Screwed into the front of a drinking tap, this housing holds the valve's seat and guides its stainless stem and button. From the barrel's front face, inwards: a 21.6 mm mouth 3 mm deep for an 18 x 2 mm O-ring, an M20 x 1 thread to 9.5 mm, an outlet ring to 15 mm, a 14 mm bore to 22 mm for an 11 x 1.5 mm O-ring, then water at 5 bar, where a rubber washer on the stem closes at about 21 mm. The stem is 6.14 mm thick with a 2.3 mm waist and moves 3 mm; outwards, an 11 mm spring works between 4 and 16 mm, and the button's 24.2 mm bore needs a guide and a stop for its floor at 24.5 mm. Spring and seal take 11.3 N of the 22 N allowed at the button, which may be hit with 200 N, and 3,000 are made yearly.

Stainless parts slide in it and it screws into a stainless barrel, so it is turned from brass, CW617N, and chromed, to avoid galling. This brass holds some lead, so its approval for drinking water has to be checked.

The water may take 10.7 N. A round lip with a 4.6 mm crest takes 0.5 x 16.6 = 8.3 N; a 6 mm crest would take 14.1 N. The 3.8 mm bore leaves 7.2 mm² round the stem's waist. A 3 mm cross hole at 12.5 mm lets the water out into the ring.

The outer sleeve, 24 mm across and 24.5 mm long, guides the button and stops it, so a 200 N blow goes into the barrel's face. Two flats, 21 mm apart, take a spanner, and shallower ones run on as 0.3 mm vents that drain the button. Seat, seals, thread and sleeve are turned in one chucking to keep them in line.

The part in FreeCAD (millimetres):

```python
"""Valve housing."""

import math

import FreeCAD as App
import Part
from FreeCAD import Vector

MOUTH_L = 3
SEAL_D = 14
LEAD = 0.4
CHAMFER = 0.6
GROOVE_W = 2
GROOVE_DEPTH = 1.2
PLAY = 0.06
BUTTON_L = 30
RIM_GAP = 1
BUTTON_WEB = 2.5
CAP_SEAT_L = 4
BUTTON_BORE_L = BUTTON_L - CAP_SEAT_L - BUTTON_WEB
SLEEVE_D, SLEEVE_L, FLATS_AF, FLATS_L, VENTS_AF = 24, BUTTON_BORE_L + RIM_GAP, 21, 9, 23.4
HOUSING_M = 20
HOUSING_THREAD_TO = 10
HOUSING_RELIEF_D = 18.4
NOSE_TO, NOSE_GROOVE_AT, CROSS_D, CROSS_AT = 20.5, 18.5, 3, 12.5
SEAT_D, LIP_H, LIP_D, LIP_R = 3.8, 0.9, 5.4, 0.35  # water at 5 bar holds the washer on the crest of this round lip with 8.3 N
GUIDE_D, GUIDE_TO, GUIDE_DRILL, GUIDE_DRILL_TO, POCKET_D, SPRING_AT = 6.2, 14.5, 6, 18, 12.8, 4


def groove(bottom_d, z, width=GROOVE_W):
    """The ring to cut away for a groove centred at height z."""
    return make_ring(bottom_d, bottom_d + 10, width).translated(Vector(0, 0, z - width / 2))


def make_ring(bore, outside, height):
    return Part.makeCylinder(outside / 2, height).cut(Part.makeCylinder(bore / 2, height))


# Sleeve, thread, nose and lip, from the top down
nose_r = (SEAL_D - PLAY) / 2
profile = [
    (SEAT_D / 2, SLEEVE_L),
    (SLEEVE_D / 2 - CHAMFER, SLEEVE_L),
    (SLEEVE_D / 2, SLEEVE_L - CHAMFER),
    (SLEEVE_D / 2, 0),
    (HOUSING_M / 2, 0),
    (HOUSING_M / 2, -HOUSING_THREAD_TO + CHAMFER),
    (HOUSING_M / 2 - CHAMFER, -HOUSING_THREAD_TO),
    (nose_r, -HOUSING_THREAD_TO),
    (nose_r, -NOSE_TO + CHAMFER),
    (nose_r - CHAMFER, -NOSE_TO),
    (LIP_D / 2, -NOSE_TO),
    (LIP_D / 2, -NOSE_TO - LIP_H),
    (SEAT_D / 2, -NOSE_TO - LIP_H),
]
points = [Vector(r, 0, z) for r, z in profile]
housing = Part.Face(Part.makePolygon(points + points[:1])).revolve(
    Vector(0, 0, 0), Vector(0, 0, 1), 360
)
lip_face = min(housing.Faces, key=lambda face: face.CenterOfMass.z)
housing = housing.makeFillet(LIP_R, lip_face.Edges)

housing = housing.cut(groove(HOUSING_RELIEF_D, -MOUTH_L / 2, MOUTH_L))
housing = housing.cut(groove(SEAL_D - 2 * GROOVE_DEPTH, -NOSE_GROOVE_AT))

# Spring pocket and stem guide
spring_seat = Vector(0, 0, SPRING_AT)
down = Vector(0, 0, -1)
lead_r = GUIDE_D / 2 + LEAD
housing = housing.cut(Part.makeCylinder(POCKET_D / 2, SLEEVE_L, spring_seat))
housing = housing.cut(Part.makeCylinder(GUIDE_D / 2, SPRING_AT + GUIDE_TO, spring_seat, down))
housing = housing.cut(
    Part.makeCone(lead_r, 0, lead_r / math.tan(math.radians(30)), spring_seat, down)
)
housing = housing.cut(
    Part.makeCylinder(GUIDE_DRILL / 2, SPRING_AT + GUIDE_DRILL_TO, spring_seat, down)
)

# Cross hole
housing = housing.cut(
    Part.makeCylinder(CROSS_D / 2, SEAL_D, Vector(-SEAL_D / 2, 0, -CROSS_AT), Vector(1, 0, 0))
)

# Spanner flats; they run on as shallow vents, which drain the button and keep coarse grit out
for across, length in ((FLATS_AF, FLATS_L), (VENTS_AF, BUTTON_BORE_L)):
    z = SLEEVE_L - length
    core = Part.makeBox(
        across, 1.5 * SLEEVE_D, length, Vector(-across / 2, -0.75 * SLEEVE_D, z)
    )
    housing = housing.cut(Part.makeCylinder(SLEEVE_D, length, Vector(0, 0, z)).cut(core))

result = housing.removeSplitter()
Part.show(result)
```
